Lower part of a removable quadcopter battery, 200,000 a year. Datum in mm: tail +y, up +z.

The pack slides forward into a bay 28.5 wide, between floor z = 7.7 and ceiling 19.7, and stops at y = −7.1. From y = 48 to the mouth at y = 56.4, 45° wedges fill the floor's corners, from x = ±12.45 at the floor to ±14.25 at z = 9.5; they must refuse an upside-down pack. A window in the floor, x ±4.5, y 50.2 to 54, is there to hold the pack by. It must release by finger at the tail.

Inside go a taped cell, 25 × 42 × 8, centred at y = 21; a charge board, underside z = 15.2, screwed at (±10.3, 55.2), whose 7.4 wide USB socket opens at x = 13.5, y = 48.7; and a power socket, 8 × 4.6, facing forward at z = 15.4, with a flange 10 × 1 centred at y = −5.4. Plugging must not load its wires. A lid closes the top at z = 18.6 and the tail from y = 60.8.

One ABS moulding can be case, key and latch together, so I use no separate spring.

The tray is 28 mm wide with 1 mm walls. A 1.8 mm chamfer along its lower edges clears the bay's wedges. Upside down, the square upper edges would meet them.

The latch is a tongue cut free in the floor, 14 mm wide and 1.4 mm thick, rooted at y = 42.2. Its barb stands 0.7 mm into the window and ends 0.2 mm short of its edge. A finger lifts the tab at the tail, about 18.8 mm from the root. Freeing the barb, 11.6 mm out, strains the root by 3 × 1.4 × 18.8 × 0.7 / (11.6² × 44.8) = 0.9%, which ABS stands many times.

The power socket's flange drops into two slotted posts, which take the push and pull of plugging. The floor is thickened to 1.4 mm in two places under the cell, which is taped there. Two bosses carry the charge board, and a notch opens the side for USB. Small ribs at the tail give grip.

The part in build123d (millimetres):

```python
"""Battery tray."""

import math
from build123d import *

WALL, THIN = 1.2, 1.0  # of the lid's cap at the tail; of the tray's walls, floor and ribs
SLIGHT = 0.6
PLAY = 0.2
SMALL_PILOT = 1.1
SMALL_BOSS = 3.2
PACK_HALF, PACK_Y, PACK_Z = 14, (-7, 62), (7.75, 19.6)
PACK_KEY = 1.8
GRIP = (0.7, 0.5)
GRIP_Y = (58.2, 59.7, 61.2)
CELL_PADS = (6, 14, 35)
LATCH_HALF = 7
LATCH_T = 1.4
LATCH_ROOT = 42.2
LATCH_Y, LATCH_BARB, BARB_HALF = 53.8, 0.75, 4
CONTACT_Z = 15.4
CONTACT_BLOCK = (8, 4.6)
CONTACT_FLANGE = (10, 1)
CHARGE_Z = 15.2
CHARGE_SCREW = (10.3, 55.2)
USB_SHELL = (7.4, 5, 2.45)
USB_Y = 48.7
SMALL_BOARD_T = 0.8


def slope(degrees):
    return math.tan(math.radians(degrees))


PACK_RIM, PACK_END, CELL_Z = PACK_Z[1] - THIN, PACK_Y[1] - WALL, PACK_Z[0] + LATCH_T
CHARGE_TOP = CHARGE_Z + SMALL_BOARD_T
SOCKET_FOOT, SOCKET_FLANGE_Y = CONTACT_Z - 2.3, PACK_Y[0] + THIN + 0.6


def rect(x0, x1, y0, y1, r=0):
    return [(x0, y0, r), (x1, y0, r), (x1, y1, r), (x0, y1, r)]


def centred(wide, long, r=0, at=(0, 0)):
    return rect(at[0] - wide / 2, at[0] + wide / 2, at[1] - long / 2, at[1] + long / 2, r)


def pair(*shapes):
    """Features of the left side with their mirror images."""
    return [*shapes, *(s.mirror(Plane.YZ) for s in shapes)]


def outline(corners, inset=0.0):
    """A closed outline through anticlockwise corners (x, y, radius), moved inward by inset."""
    points, runs = [Vector(*c[:2]) for c in corners], []
    for k, corner in enumerate(corners):
        into, out = (points[k] - points[k - 1]).normalized(), (points[(k + 1) % len(points)] - points[k]).normalized()
        turn = math.atan2(into.cross(out).Z, into.dot(out))
        inward = Vector(-into.Y - out.Y, into.X + out.X).normalized()
        tip = points[k] + inward * (inset / math.cos(turn / 2))
        r = max(corner[2] - inset * math.copysign(1, turn), 0.1) if corner[2:] and corner[2] else 0
        reach = r * abs(math.tan(turn / 2))
        runs.append((tip - into * reach, tip + inward * math.copysign(r / math.cos(turn / 2) - r, turn), tip + out * reach))
    edges = []
    for run, following in zip(runs, runs[1:] + runs[:1]):
        if (run[0] - run[2]).length > 1e-6:
            edges.append(Edge.make_three_point_arc(*run))
        if (run[2] - following[0]).length > 1e-6:
            edges.append(Edge.make_line(run[2], following[0]))
    return Wire(edges)


def tower(corners, *levels, on=Plane.XY):
    """One outline at several levels (z, inset), joined by straight walls."""
    return Solid.make_loft([on * Pos(0, 0, z) * outline(corners, inset) for z, inset in levels], ruled=True)


def prism(corners, z0, z1, draft=0.0, inset=0.0, on=Plane.XY):
    """An outline at z0, drawn out to z1 and narrowing by the draft."""
    if draft:
        return tower(corners, (z0, inset), (z1, inset + abs(z1 - z0) * slope(draft)), on=on)
    return Solid.extrude(Face(on * Pos(0, 0, z0) * outline(corners, inset)), on.z_dir * (z1 - z0))


def pin(at, d, z0, z1, draft=0.0, on=Plane.XY):
    """A round boss or hole, d across at z0 and narrowing toward z1 by the draft."""
    base = Plane(on.from_local_coords((*at[:2], z0)), x_dir=on.x_dir, z_dir=on.z_dir * math.copysign(1, z1 - z0))
    long = abs(z1 - z0)
    return Solid.make_cone(d / 2, d / 2 - long * slope(draft), long, base) if draft else Solid.make_cylinder(d / 2, long, base)


def boss(at, d, tip, root):
    """A drafted boss that is d across at its tip."""
    return pin(at, d + 2 * abs(root - tip) * slope(SLIGHT), root, tip, SLIGHT)


def rib(corners, tip, root, on=Plane.XY):
    """A drafted rib that has this outline at its tip."""
    return prism(corners, tip, root, -SLIGHT, on=on)


def pilot(at, d, mouth, floor):
    """A hole for a tapping screw, with its lead-in."""
    way = math.copysign(1, floor - mouth)
    return pin(at, d, mouth, floor) + pin(at, d + 0.3, mouth, mouth + way * 0.25, 40)


def contact_slot(y, foot, top):
    """The slot for a battery contact's flange."""
    return prism(centred(CONTACT_FLANGE[0] + 0.1, CONTACT_FLANGE[1] + 0.1, 0, (0, y)), foot, top, -SLIGHT)


def contact_notch():
    return prism(centred(CONTACT_BLOCK[0] + 0.1, 4, 0, (0, PACK_Y[0])), SOCKET_FOOT, PACK_Z[1], -SLIGHT)


def usb_notch():
    return prism(centred(3, USB_SHELL[0] + PLAY, 0, (PACK_HALF, USB_Y)), CHARGE_TOP - 0.05, PACK_Z[1], -SLIGHT)


def tray_end():
    """Behind the tray, where the lid's cap closes it."""
    return prism(rect(-40, 40, PACK_END, 90), 5, 30, -SLIGHT)


def pack_plan(end, r=0):
    return [(-PACK_HALF, PACK_Y[0], 2), (PACK_HALF, PACK_Y[0], 2), (PACK_HALF, end, r), (-PACK_HALF, end, r)]


def tray_skin(depth):
    """The tray, open toward the tail, depth inside its skin."""
    floor, key, lean = PACK_Z[0] + depth, PACK_KEY - 0.6 * depth, (PACK_RIM - PACK_Z[0] - PACK_KEY) * slope(SLIGHT)
    return tower(pack_plan(90), (floor, depth + key + lean), (floor + key, depth + lean), (PACK_RIM, depth))


floor, half, (wide, high) = PACK_Z[0] + THIN, CONTACT_BLOCK[0] / 2, GRIP
with BuildPart() as room:
    add(tray_skin(THIN))
    add([prism(rect(-8, 8, *CELL_PADS[:2]), PACK_Z[0], CELL_Z), prism(rect(-20, 20, CELL_PADS[2], 95), PACK_Z[0], CELL_Z)], mode=Mode.SUBTRACT)
with BuildPart() as tray:
    add(tray_skin(0))
    add([room.part, tray_end()], mode=Mode.SUBTRACT)
    # The socket's flange lies in two slotted posts, which take the push and the pull of plugging, and its body on a shelf
    add(pair(rib(rect(half + 0.12, CONTACT_FLANGE[0] / 2 + THIN + 0.1, PACK_Y[0] + 0.5, SOCKET_FLANGE_Y + 1.7), PACK_RIM, PACK_Z[0] + PACK_KEY) & tray_skin(0.1),
             rib(rect(half + 0.04, CONTACT_FLANGE[0] / 2 + THIN + 0.18, PACK_Y[0] + 1.5, SOCKET_FLANGE_Y + 1.78), PACK_Z[0] + PACK_KEY, floor - 0.2)))
    add(rib(rect(-THIN / 2, THIN / 2, PACK_Y[0] + 0.5, PACK_Y[0] + CONTACT_BLOCK[1]), SOCKET_FOOT, floor - 0.2) & tray_skin(0.1))
    add([contact_notch(), contact_slot(SOCKET_FLANGE_Y, SOCKET_FOOT, PACK_Z[1]), usb_notch()], mode=Mode.SUBTRACT)
    add(pair(boss(CHARGE_SCREW, SMALL_BOSS, CHARGE_Z, floor)))
    add(pair(pilot(CHARGE_SCREW, SMALL_PILOT, CHARGE_Z, CHARGE_Z - 4)), mode=Mode.SUBTRACT)
    # The latch: a tongue cut free in the floor, its barb and its finger tab
    add(pair(prism(rect(LATCH_HALF, LATCH_HALF + 1.1, LATCH_ROOT, 80, 0.5), 0, CELL_Z + 1)), mode=Mode.SUBTRACT)
    add(prism(rect(-LATCH_HALF, LATCH_HALF, PACK_END - 2, PACK_Y[1], 0.8), PACK_Z[0], CELL_Z))
    add(prism([(LATCH_Y - 3, PACK_Z[0]), (LATCH_Y - 0.5, PACK_Z[0] - LATCH_BARB), (LATCH_Y, PACK_Z[0] - LATCH_BARB), (LATCH_Y, PACK_Z[0])], -BARB_HALF, BARB_HALF, on=Plane.YZ))
    add([prism(centred(2 * LATCH_HALF - 2, wide, 0, (0, y)), PACK_Z[0], PACK_Z[0] - high, 10) for y in GRIP_Y[1:]])
    add(pair(*(prism(centred(2 * high, wide + 0.2, 0.2, (PACK_HALF, y)), PACK_RIM, PACK_Z[0] + PACK_KEY + 1, SLIGHT) for y in GRIP_Y[:2])))

result = tray.part
```
